The upper body of a round floor-cleaning robot. Positions in mm from its centre on the floor, y forward.

- Chassis: flange 272 across, 15 up; screw columns end 52 up at (±28, 104), (±96, -75), (±60, -105).
- Top panel: 2.5 thick, radius 115 round y = 1.5, notched 17 round the rocker; dome radius 430, crown 81 up; screws at (±85, 50), (±68, -79).
- Blower and wiring reach up to the panel between y = -92 and 24.
- Wheel covers: 63.5 up at y = -30, from x = ±62 to ±106.
- Bin: 118 x 62, corners 26, centred at y = 61.5; lifts out upward.
- Lid: ellipse 154 x 86, centred at y = 65, 2.5 thick, pushed in 1.3 to open. Its snap-in latches, 9.8 x 8.2, sit 56 up at (±70, 65).
- Rocker: hole 15, bezel 19, at y = -115.3. Lamps: 3 across, at (±16.8, -124).
- Charging plug: passage 11.5, 33 up, 15° right of straight back.
- Bumper: fills the front from y = -8, moves back 3.
- A hand presses the lid with 40 N.
- 100,000 a year.

One piece has to locate the panel, bin, latches and switch, so I mould it in ABS with a 2.5 mm skin. The outer wall leans in 7°, which also frees it from the mould.

The deck lies 2.55 mm under the dome, so the panel sits flush with a 0.25 mm seam. Under the lid it lies 3.95 mm deep, which leaves room for the 1.3 mm push. A large opening behind the bin lets blower and wiring reach the panel, and clears the wheel covers.

The bin drops into an open-bottomed well with 0.7 mm of clearance. Beside it, two pockets hold the latches.

At the sides, the wall stops short of the bumper by more than its travel. The six bosses stand on the chassis columns, which take the hand's push, and are cored 2.14 mm for 2.6 mm tapping screws. The charging hole points sideways and is the only feature that needs a slide.

CAD program (CadQuery, mm):

```python
"""Top shell."""

import math
import cadquery as cq

SIDES = (1, -1)
SKIN = 2.5  # shell, panel and lid
WALL = 2
DRAFT, RIB_DRAFT = 1, 0.6  # degrees
SEAM = 0.25
BODY_R = 140
TOP = 81
DOME_R = 430
SHOULDER_R = 17
LEAN = 7
SKIRT_Z = 15
PANEL_R, PANEL_Y = 115, 1.5
PANEL_STRETCH = 2.5  # the panel runs on under the bumper
NOTCH_R = 17
NOTCH_BLEND = 13
SPLIT = ((115, -0.5), (123.5, -8.3), (132.5, -11.4), (150, -14))  # the shell's front edge, seen from above
LID_Y, LID_A, LID_B = 65, 77, 43
LID_NOTCH = (7, 3.6)
SWITCH_Y = -115.3
SWITCH_HOLE = 15
SWITCH_BEZEL = 19
SWITCH_SINK = 0.5
SWITCH_KEY = (1.8, 0.8)
LAMP_X, LAMP_Y, LAMP_Z, LAMP_D = 16.8, -124, 56.5, 3
JACK_ANGLE, JACK_Z, JACK_R, JACK_HOLE = -75, 33, 133, 11.5  # the hole passes the grip of a 5.5 x 2.1 barrel plug
PILOT = 2.14
CLEAR = 2.9
BOSS = 5.6
FLANGE_Z = SKIRT_Z + 0.3
SHELF_Z = FLANGE_Z + WALL
SHELL_BOSS_Z = 52
SHELL_SCREWS = [(s * x, y) for s in SIDES for x, y in ((28, 104), (96, -75), (60, -105))]
PANEL_SCREWS = [(s * x, y) for s in SIDES for x, y in ((85, 50), (68, -79))]
PANEL_BOSS_L = 8.8
SHELL_RIBS, SHELL_RIB_R = (-18, -46, -90, -116, -134, -162), 131  # degrees
DECK = SKIN + 0.05
DUCT_Y = (-37, 19)
BIN_X, BIN_Y, BIN_CORNER, BIN_TOP, WELL_GAP, WELL_Z = 59, (30.5, 92.5), 26, 63, 0.7, 26
LATCH_X, LATCH_Z, POCKET_Z, POCKET_W = LID_A - LID_NOTCH[0], 61, 56, 16
LATCH_CASE = (-5.1, 4.7, -4.1, 4.1)
LID_PUSH = 1.3


def tan(degrees):
    return math.tan(math.radians(degrees))


def dome_z(x, y):
    return TOP - DOME_R + math.sqrt(DOME_R**2 - x * x - y * y)


def oblong(x0, x1, y0, y1, corner=0):
    """A rectangle between two x and two y."""
    plan = cq.Sketch().push([((x0 + x1) / 2, (y0 + y1) / 2)]).rect(abs(x1 - x0), abs(y1 - y0)).reset()
    if corner:
        plan = plan.vertices().fillet(corner).reset()
    return cq.Workplane().placeSketch(plan)


def prism(plan, z0, z1):
    return plan.extrude(z1 - z0).translate((0, 0, z0))


def tapered(plan, wide, narrow, draft=DRAFT):
    """The plan at height wide, drawn in by the draft toward height narrow."""
    solid = plan.extrude(abs(narrow - wide), taper=draft)
    return (solid if narrow > wide else solid.mirror("XY")).translate((0, 0, wide))


def rib(x0, x1, y0, y1, root, tip):
    return tapered(oblong(x0, x1, y0, y1), root, tip, RIB_DRAFT)


def rod(x, y, d, z0, z1):
    return cq.Solid.makeCylinder(d / 2, abs(z1 - z0), cq.Vector(x, y, min(z0, z1)))


def peg(x, y, d, root, tip, draft=RIB_DRAFT):
    """A drafted boss or core pin, d across at its tip."""
    length = abs(tip - root)
    return cq.Solid.makeCone(d / 2 + length * tan(draft), d / 2, length, cq.Vector(x, y, root), cq.Vector(0, 0, tip - root))


def pilot(x, y, mouth, floor, d=PILOT):
    """The cored hole for a tapping screw, d across at its mouth."""
    return peg(x, y, d - 2 * abs(floor - mouth) * tan(RIB_DRAFT), mouth, floor)


def dome(depth):
    """All that lies this far or further under the top's sphere."""
    return cq.Workplane(cq.Plane((0, 0, TOP - DOME_R), xDir=(0, 0, -1), normal=(1, 0, 0))).sphere(DOME_R - depth)


def skin(depth):
    """The round body, depth under its outside."""
    lean = math.radians(LEAN)
    foot = BODY_R + SKIRT_Z * tan(LEAN) - depth / math.cos(lean)
    r, shoulder, base = DOME_R - depth, SHOULDER_R - depth, TOP - DOME_R
    # the shoulder touches the dome at this angle from the axis
    turn = math.asin((foot * math.cos(lean) - shoulder - base * math.sin(lean)) / (r - shoulder)) - lean
    x, z = (r - shoulder) * math.sin(turn), base + (r - shoulder) * math.cos(turn)
    return (
        cq.Workplane("YZ")
        .moveTo(0, 0)
        .lineTo(foot, 0)
        .lineTo(x + shoulder * math.cos(lean), z + shoulder * math.sin(lean))
        .tangentArcPoint((r * math.sin(turn), base + r * math.cos(turn)), relative=False)
        .tangentArcPoint((0, TOP - depth), relative=False)
        .close()
        .revolve(360, (0, 0, 0), (0, 1, 0))
    )


def panel_plan(grow=0):
    r, notch = PANEL_R + grow, NOTCH_R - grow
    # triangle between the centres of panel, notch and blend
    a, b, c = PANEL_R - NOTCH_BLEND, NOTCH_R + NOTCH_BLEND, PANEL_Y - SWITCH_Y
    at_panel = math.acos((a * a + c * c - b * b) / (2 * a * c))
    at_notch = math.acos((b * b + c * c - a * a) / (2 * b * c))
    px, py = r * math.sin(at_panel), PANEL_Y - r * math.cos(at_panel)
    nx, ny = notch * math.sin(at_notch), SWITCH_Y + notch * math.cos(at_notch)
    return (
        cq.Workplane()
        .moveTo(-r, PANEL_Y + PANEL_STRETCH)
        .lineTo(-r, PANEL_Y)
        .tangentArcPoint((-px, py), relative=False)
        .tangentArcPoint((-nx, ny), relative=False)
        .tangentArcPoint((nx, ny), relative=False)
        .tangentArcPoint((px, py), relative=False)
        .tangentArcPoint((r, PANEL_Y), relative=False)
        .lineTo(r, PANEL_Y + PANEL_STRETCH)
        .tangentArcPoint((-r, PANEL_Y + PANEL_STRETCH), relative=False)
        .close()
    )


def lid_plan(grow=0):
    return cq.Workplane().center(0, LID_Y).ellipse(LID_A + grow, LID_B + grow)


def bin_plan(grow=0):
    return oblong(-BIN_X - grow, BIN_X + grow, BIN_Y[0] - grow, BIN_Y[1] + grow, BIN_CORNER + grow)


def ahead_of_split(shift=0):
    """What lies ahead of the shell's front edges."""
    a, b, c, d = [(x, y + shift) for x, y in SPLIT]
    return (
        cq.Workplane()
        .moveTo(*a)
        .threePointArc(b, c)
        .lineTo(*d)
        .lineTo(d[0], 160)
        .lineTo(-d[0], 160)
        .lineTo(-d[0], d[1])
        .lineTo(-c[0], c[1])
        .threePointArc((-b[0], b[1]), (-a[0], a[1]))
        .lineTo(4 - a[0], a[1] + 8)
        .lineTo(a[0] - 4, a[1] + 8)
        .close()
    )


SWITCH_LEAN = math.degrees(math.asin(-SWITCH_Y / DOME_R))
SWITCH_PLACE = cq.Location((0, SWITCH_Y, dome_z(0, SWITCH_Y)), (1, 0, 0), SWITCH_LEAN) * cq.Location((0, 0, -SWITCH_SINK))
LATCHES = [cq.Location((s * LATCH_X, LID_Y, LATCH_Z), (0, 0, 1), 90 - 90 * s) for s in SIDES]
LID_BED = DECK + LID_PUSH + 0.1  # the deck lies deeper where the lid is pushed in


def shell_form(depth):
    """What lies under the shell's top side at that depth: skin, sunk deck, the lid's bed, bin well, latch pockets and screw cups."""
    recess = prism(panel_plan(SEAM + depth), 55, 90).cut(dome(DECK + depth))
    bed = prism(lid_plan(1.5 + depth), 55, 90).cut(dome(LID_BED + depth))
    well = tapered(bin_plan(WELL_GAP + depth + (TOP - BIN_TOP) * tan(DRAFT)), TOP, WELL_Z if depth else WELL_Z - 1)
    form = skin(depth).cut(recess).cut(bed).cut(well)
    for s in SIDES:
        pocket = oblong(s * (BIN_X - 8), s * (LID_A + 0.5 + depth), LID_Y - POCKET_W / 2 - depth, LID_Y + POCKET_W / 2 + depth, 1 + depth)
        form = form.cut(tapered(pocket, TOP - 7, POCKET_Z - depth))
    for x, y in PANEL_SCREWS:
        form = form.cut(peg(x, y, BOSS + 1.2 + 2 * depth, TOP, dome_z(x, y) - PANEL_BOSS_L - depth, DRAFT))
    return form


def latch_plan(grow=0):
    x0, x1, y0, y1 = LATCH_CASE
    return oblong(x0 - grow, x1 + grow, y0 - grow, y1 + grow)


def jack_core():
    """The charging hole, in line with the socket."""
    core = cq.Workplane("YZ", origin=(JACK_R, 0, JACK_Z)).circle(JACK_HOLE / 2).extrude(40)
    return core.rotate((0, 0, 0), (0, 0, 1), JACK_ANGLE)


# the bumper's place
front = tapered(ahead_of_split(-0.7), TOP, 0, RIB_DRAFT).cut(prism(panel_plan(SEAM - 0.1), 0, TOP))

# over the blower, the board and the wheels
opening = (
    prism(cq.Workplane().center(0, PANEL_Y).circle(PANEL_R - 2.5), 55, TOP)
    .intersect(prism(oblong(-120, 120, -69, DUCT_Y[1] + 5), 55, TOP))
    .union(prism(oblong(-58, 58, -92, -60, 6), 55, TOP))
)

# on the wall, to the rear bosses and round the lamps
ribs = cq.Workplane()
for s in SIDES:
    ribs = ribs.union(peg(s * LAMP_X, LAMP_Y, BOSS, LAMP_Z + 7, LAMP_Z + 1))
for angle in SHELL_RIBS:
    ribs = ribs.union(rib(SHELL_RIB_R, BODY_R, -0.9, 0.9, LAMP_Z, SHELF_Z + 5.3).rotate((0, 0, 0), (0, 0, 1), angle))
for x, y in SHELL_SCREWS:
    if y < 0:
        web = rib(math.hypot(x, y), BODY_R, -0.75, 0.75, TOP - 12, SHELL_BOSS_Z + 1)
        ribs = ribs.union(web.rotate((0, 0, 0), (0, 0, 1), math.degrees(math.atan2(y, x))))
ribs = ribs.intersect(skin(WALL / 2))

shell = (
    shell_form(0)
    .cut(shell_form(SKIN))
    .union(ribs)
    .cut(prism(oblong(-150, 150, -150, 150), -1, SKIRT_Z))
    .cut(front)
    .cut(opening)
)

# bosses and the latches' holes
for x, y in SHELL_SCREWS:
    top = dome_z(x, y) - LID_BED * (math.hypot(x, y) < PANEL_R)
    shell = shell.union(peg(x, y, BOSS, top - SKIN / 2, SHELL_BOSS_Z))
    shell = shell.cut(pilot(x, y, SHELL_BOSS_Z, top - SKIN + 0.5))
for x, y in PANEL_SCREWS:
    shell = shell.cut(rod(x, y, CLEAR, 50, TOP))
for place in LATCHES:
    hole = prism(latch_plan(0.1), POCKET_Z - SKIN - LATCH_Z, POCKET_Z - LATCH_Z)
    shell = shell.cut(cq.Workplane(obj=hole.val().moved(place)))

# lamps, switch and charging socket
for s in SIDES:
    shell = shell.cut(rod(s * LAMP_X, LAMP_Y, LAMP_D + 0.05, LAMP_Z, TOP))
    shell = shell.cut(rod(s * LAMP_X, LAMP_Y, LAMP_D + 1, LAMP_Z + 4.2, TOP))
switch = cq.Workplane(cq.Plane(SWITCH_PLACE))
shell = (
    shell.cut(cq.Solid.makeCone(SWITCH_BEZEL / 2 + 0.3, SWITCH_BEZEL / 2 + 4.3, 2 * SWITCH_SINK).moved(SWITCH_PLACE))
    .cut(switch.cylinder(8, SWITCH_HOLE / 2))
    .cut(switch.box(SWITCH_KEY[0] + 0.2, SWITCH_HOLE / 2 + SWITCH_KEY[1], 8, centered=(True, False, True)))  # keyway
    .cut(jack_core())
)

result = shell
```
